A robot's skirt has a service opening in its curved back. Design the cover; 300 a year.

Datum: the floor and the skirt's middle plane.
- Opening: 396 wide from 56 to 256 high, then narrowing to 200 at 560; corner radius 12.
- The skirt's back lies 235, 224, 203 and 167 behind its centre at heights of 100, 200, 350 and 560. Its half widths there are 275, 264, 236 and 186, with an oval plan of exponent 2.7, 2.7, 2.6 and 2.5. Its hem is at 25.
- Six threaded inserts at x ±130, height 48; ±206, 240; ±70, 568. They take shoulder screws with a shoulder of 5 diameter and 5 length, 15 mm washers of 1 mm, and spring washers of 0.5.
- In damp air the skirt grows by 0.72%; the cover hardly does.
- Computers just above 453 give off heat. Fingers must stay out.
- Wiped with wet cloths.

The cover has to follow a double curve, and 300 a year suits forming one sheet over a tool. ABS, about 3.1 thick, forms well and takes paint. The outline and vents are routed afterwards.

It overlaps the opening by 20 all round, which leaves 7 of material outside the lowest screw holes and keeps it 11 above the hem.

The skirt's growth sets the fixing. The farthest screws lie about 290 from the cover's middle, so they move by 2.1. The holes are 10 in diameter round 5 mm shoulders, which gives 2.5 each way, and the 15 mm washers still cover them. Sheet, washer and spring washer stay just within the 5 mm shoulder, so the cover floats without rattling.

Ten slots of 64 by 6 lie between heights of 453 and 515, level with the computers. They open about 3,760 mm², and are too narrow for a finger.

The model, in FreeCAD:

```python
"""Hatch."""

import math
import FreeCAD as App
import Part
from FreeCAD import Vector

WALL = 4
HEM = 25
WAIST = 928
SKIRT_MID = 0
SKIRT = [(HEM, 279, -250, 240, 3.9, 2.7), (100, 275, -247, 235, 3.9, 2.7), (200, 264, -237, 224, 3.7, 2.7), (350, 236, -217, 203, 3.4, 2.6),
         (560, 186, -178, 167, 3.0, 2.5), (740, 145, -137, 133, 2.7, 2.4), (850, 121, -107, 110, 2.5, 2.4), (WAIST, 103, -80, 91, 2.4, 2.7)]
HOLD_X = 189
HOLD_END = HOLD_X + 7
HATCH_OPENING, HATCH_CORNER = [(HOLD_END + 2, 56), (HOLD_END + 2, 256), (100, 560)], 12
HATCH_LAP = 20
HATCH_T = 3.1
HATCH_GAP = 0.1
HATCH_HOLE = 10  # the hatch floats under sprung washers, 2.5 each way round each shoulder screw; the skirt's growth moves the farthest by 2
HATCH_SCREWS = [(130, 48), (HOLD_END + 10, 240), (70, 568)]
HATCH_VENTS, VENT = [(x, z) for x in (-42, 42) for z in range(456, 516, 14)], (64, 6)
SIDES = (1, -1)  # left, right


def running(steps):
    """The running totals of steps, from 0."""
    out = [0]
    for step in steps:
        out.append(out[-1] + step)
    return out


def eased(rows, count, pace):
    """Rows at even steps, on curves that pass through the given ones and never overshoot them. pace: the distance between two rows."""
    steps = [pace(a, b) for a, b in zip(rows, rows[1:])]
    rates = [[(v - u) / h for u, v in zip(a, b)] for a, b, h in zip(rows, rows[1:], steps)]
    slopes = [rates[0], *([3 * (g + h) / ((2 * h + g) / p + (2 * g + h) / q) if p * q > 0 else 0 for p, q in zip(a, b)]
                          for a, b, g, h in zip(rates, rates[1:], steps, steps[1:])), rates[-1]]
    starts, out = running(steps), []
    for i in range(count):
        s = i * starts[-1] / (count - 1)
        k = min(sum(start <= s for start in starts), len(steps)) - 1
        t, h = (s - starts[k]) / steps[k], steps[k]
        out.append([(1 + 2 * t) * (1 - t) ** 2 * a + t * (1 - t) ** 2 * h * p + t * t * (3 - 2 * t) * b + t * t * (t - 1) * h * q
                    for a, b, p, q in zip(rows[k], rows[k + 1], slopes[k], slopes[k + 1])])
    return out


def spaced(loop, count=48):
    """Points at even steps along a closed run of points."""
    loop = [*loop, loop[0]]
    run = running(math.dist(a, b) for a, b in zip(loop, loop[1:]))
    out = []
    for k in range(count):
        s = run[-1] * k / count
        i = sum(start <= s for start in run) - 1
        t = (s - run[i]) / (run[i + 1] - run[i])
        out.append(Vector(*[a + (b - a) * t for a, b in zip(loop[i], loop[i + 1])]))
    return out


def ring(centre, side, first, second, full=(2, 2)):
    """A section round centre: it starts at the end of the vector first, passes side, and reaches second half way round."""
    loop = []
    for k in range(480):
        c, s = math.cos(math.tau * k / 480), math.sin(math.tau * k / 480)
        reach, n = (first, full[0]) if c > 0 else (second, full[1])
        r = (abs(c) ** n + abs(s) ** n) ** (-1 / n)
        loop.append([o + r * (abs(c) * u + s * v) for o, u, v in zip(centre, reach, side)])
    return spaced(loop)


def upright(rows, mid, count):
    """The level sections of the skirt."""
    rows = eased(rows, count, lambda a, b: math.hypot(b[0] - a[0], max(abs(v - u) for u, v in zip(a[1:4], b[1:4]))))
    return [ring((0, mid, z), (-w, 0, 0), (0, back - mid, 0), (0, front - mid, 0), full[::-1]) for z, w, front, back, *full in rows]


def normals_of(rings):
    """The outward normal of the surface at each point of its sections."""
    out = []
    for i, points in enumerate(rings):
        ahead = [b - a for a, b in zip(rings[max(i - 1, 0)], rings[min(i + 1, len(rings) - 1)])]
        around = [b - a for a, b in zip(points[-1:] + points, points[1:] + points[:1])]
        out.append([r.cross(a).normalize() for r, a in zip(around, ahead)])
    return out


def inset(rings, wall):
    """The sections of the surface that lies wall further in; only the two end sections stay level, at their heights."""
    normals = normals_of(rings)
    for i in (0, -1):
        normals[i] = [Vector(n.x, n.y, 0) * (1 / (n.x ** 2 + n.y ** 2)) for n in normals[i]]
    return [[p - n * wall for p, n in zip(points, row)] for points, row in zip(rings, normals)]


def hoop(points):
    """A closed cubic spline through points, one unit of parameter apart, with the same tangent at its start and end."""
    tangent = (points[1] - points[-1]) * 0.5
    points = [*points, points[0]]
    last = len(points) - 1
    poles = list(points)
    for _ in range(40):  # each sweep brings the poles at least three times closer
        poles[0] = (points[0] * 3 + tangent - poles[1]) * 0.5
        for k in range(1, last):
            poles[k] = (points[k] * 6 - poles[k - 1] - poles[k + 1]) * 0.25
        poles[last] = (points[last] * 3 - tangent - poles[last - 1]) * 0.5
    poles = [points[0], points[0] + tangent * (1 / 3), *poles[1:last], points[last] - tangent * (1 / 3), points[last]]
    curve = Part.BSplineCurve()
    curve.buildFromPolesMultsKnots(poles, [4] + [1] * (last - 1) + [4], [float(k) for k in range(last + 1)], False, 3)
    return Part.Wire([curve.toShape()])


def facing(body, start, way):
    """The place where a ray meets a body's surface, with z pointing out of it."""
    inside = Part.makeLine(start, start + way).common(body)
    point = min((v.Point for v in inside.Vertexes), key=lambda p: (p - start).Length)
    face = max(body.Faces, key=lambda f: f.Area)
    normal = face.normalAt(*face.Surface.parameter(point))
    return App.Placement(point, App.Rotation(Vector(0, 0, 1), normal))


def skirt_body(wall=0):
    """The skirt's plain outside, or the surface that lies wall further in."""
    return Part.makeLoft([hoop(points) for points in inset(upright(SKIRT, SKIRT_MID, 10), wall)], True, False, False, 8)


def hatch_screws():
    skirt = skirt_body()
    return [facing(skirt, Vector(s * x, 400, z), Vector(0, -400, 0)) for s in SIDES for x, z in HATCH_SCREWS]


def hatch_outline(grow=0):
    corners = [Vector(x, 400, z) for x, z in HATCH_OPENING + [(-x, z) for x, z in HATCH_OPENING[::-1]]]
    radius = HATCH_CORNER + grow
    arcs = []
    for before, corner, after in zip(corners[-1:] + corners[:-1], corners, corners[1:] + corners[:1]):
        u, v = (before - corner).normalize(), (after - corner).normalize()
        half = u.getAngle(v) / 2
        inward = (u + v).normalize()
        centre = corner + inward * (HATCH_CORNER / math.sin(half))
        run = HATCH_CORNER / math.tan(half)
        start = centre + (corner + u * run - centre).normalize() * radius
        end = centre + (corner + v * run - centre).normalize() * radius
        arcs.append((start, centre - inward * radius, end))
    edges = []
    for arc, following in zip(arcs, arcs[1:] + arcs[:1]):
        edges += [Part.Arc(*arc).toShape(), Part.makeLine(arc[2], following[0])]
    return Part.Face(Part.Wire(edges))


def through(window, reach=WALL + 2):
    """A window's outline, drawn out by reach to both sides of its plane."""
    return window.translated(Vector(0, -reach, 0)).extrude(Vector(0, 2 * reach, 0))


def drilled(d, above=2):
    """What a hole takes out. The skirt's outside lies at z = 0, and the cover just above it."""
    return Part.makeCylinder(d / 2, WALL + 2 + above, Vector(0, 0, -WALL - 2))


def hatch_windows():
    length, width = VENT
    r = width / 2
    a = length / 2 - r
    vent = Part.Face(Part.Wire([
        Part.makeLine(Vector(-a, 0, -r), Vector(a, 0, -r)),
        Part.Arc(Vector(a, 0, -r), Vector(a + r, 0, 0), Vector(a, 0, r)).toShape(),
        Part.makeLine(Vector(a, 0, r), Vector(-a, 0, r)),
        Part.Arc(Vector(-a, 0, r), Vector(-a - r, 0, 0), Vector(-a, 0, -r)).toShape(),
    ]))
    return [vent.translated(Vector(x, 400, z)) for x, z in HATCH_VENTS]


hatch = skirt_body(-HATCH_GAP - HATCH_T)
hatch = hatch.common(through(hatch_outline(HATCH_LAP), 300))
hatch = hatch.cut(skirt_body(-HATCH_GAP))
hatch = hatch.cut([through(window, 300) for window in hatch_windows()])
hatch = hatch.cut([drilled(HATCH_HOLE, 5).transformed(place.toMatrix()) for place in hatch_screws()])

result = hatch
Part.show(result)
```
